A 20 kg bench pump is lifted by one hand, by a handle on top of its bracket, and a careless lift can double the weight to 400 N. The bracket's flat roof is 126 mm across the pump, 79 mm along it and 22.5 mm thick. Two 6.6 mm holes go through it, 100 mm apart across the pump and 24 mm from the roof's motor end, and can be reached from below. A gloved hand needs an opening 80 mm wide and 28 mm high; the room is at 5 to 40 °C, with some oil about, and 3,000 handles are needed a year.

Each of the two fixings takes 200 N. I mould the handle in PA6 with 30% glass, which is stiff and stands oil. The posts stand 100 mm apart and leave 85.5 mm between them, with 30 mm under the grip.

The grip is 18 mm wide and 14 mm deep, with rounded edges for the palm. Solid, it would sink and cool slowly, so two slots from above leave a 2.8 mm floor, two side walls and a middle rib that tapers from 2.4 to 2 mm. Slots from below would be out of sight but under the fingers, which carry the load: they would bear on the 2 mm rib and on side walls that run out to sharp edges 0.7 mm above its foot. Cored from above, the grip gives them a closed, smooth underside, and the palm only rests on the slots, whose mouths are rounded by 0.5 mm. The slots are 4 mm wide, which leaves 1.9 mm of plastic where the underside curves up past their outer corners; at 5 mm it would be 1.2 mm. They show, and dust and oil have to be brushed out of them.

Each post has a tapered hole, 9 mm at its foot, for a heat-set M6 insert 12.7 mm long. M6 x 35 screws from inside the bracket reach 12.5 mm into it, so no screw shows from above and the thread is brass. The posts taper by 0.6° to leave the mould. Strength at 400 N is to be tested.

The part in CadQuery (millimetres):

```python
"""Handle."""

import cadquery as cq

HANDLE_SPAN = 100
HANDLE_H = 44
POST = (18, 14.5)
GRIP_Z = 37
INSERT_D = 9
GRIP_WALL = 2.8
GRIP_SLOT = 4
GRIP_RIB = 2.4
POST_DRAFT = 0.6


def rounded_rects(width, height, radius, *places):
    return cq.Sketch().push(places).rect(width, height).reset().vertices().fillet(radius)


post_places = [(0, -HANDLE_SPAN / 2), (0, HANDLE_SPAN / 2)]
slot_x = (GRIP_SLOT + GRIP_RIB) / 2

grip = (
    cq.Workplane("XY", origin=(0, 0, GRIP_Z))
    .placeSketch(rounded_rects(POST[0], HANDLE_SPAN + POST[1], 3.2, (0, 0)))
    .extrude(HANDLE_H - GRIP_Z, taper=1)
    .faces(">Z")
    .edges()
    .fillet(2.8)
)

posts = (
    cq.Workplane("XY", origin=(0, 0, GRIP_Z))
    .placeSketch(rounded_rects(*POST, 3.2, *post_places))
    .extrude(-GRIP_Z, taper=POST_DRAFT)
)

belly = (
    cq.Workplane("XY", origin=(0, 0, GRIP_Z - 7))
    .box(POST[0] - 0.2, HANDLE_SPAN - 8, 7, centered=(True, True, False))
    .edges("|Y and <Z")
    .fillet(6.5)
)

# cored from above, so that the fingers bear on a closed underside
slots = (
    cq.Workplane("XY", origin=(0, 0, GRIP_Z - 7 + GRIP_WALL))
    .placeSketch(
        rounded_rects(GRIP_SLOT, HANDLE_SPAN - POST[1] - 0.5, 1, (-slot_x, 0), (slot_x, 0))
    )
    .extrude(POST[1], taper=-1)
)

post_holes = (
    cq.Workplane("XY")
    .pushPoints(post_places)
    .circle(INSERT_D / 2)
    .extrude(HANDLE_H - GRIP_WALL, taper=POST_DRAFT)
)

# edges of the slots in the grip's top, rounded for the palm
slot_mouths = cq.selectors.BoxSelector(
    (-6, -HANDLE_SPAN / 2, HANDLE_H - 1), (6, HANDLE_SPAN / 2, HANDLE_H + 1)
)

result = (
    grip.union(posts).union(belly).cut(slots).cut(post_holes)
    .edges(slot_mouths)
    .fillet(0.5)
)
```
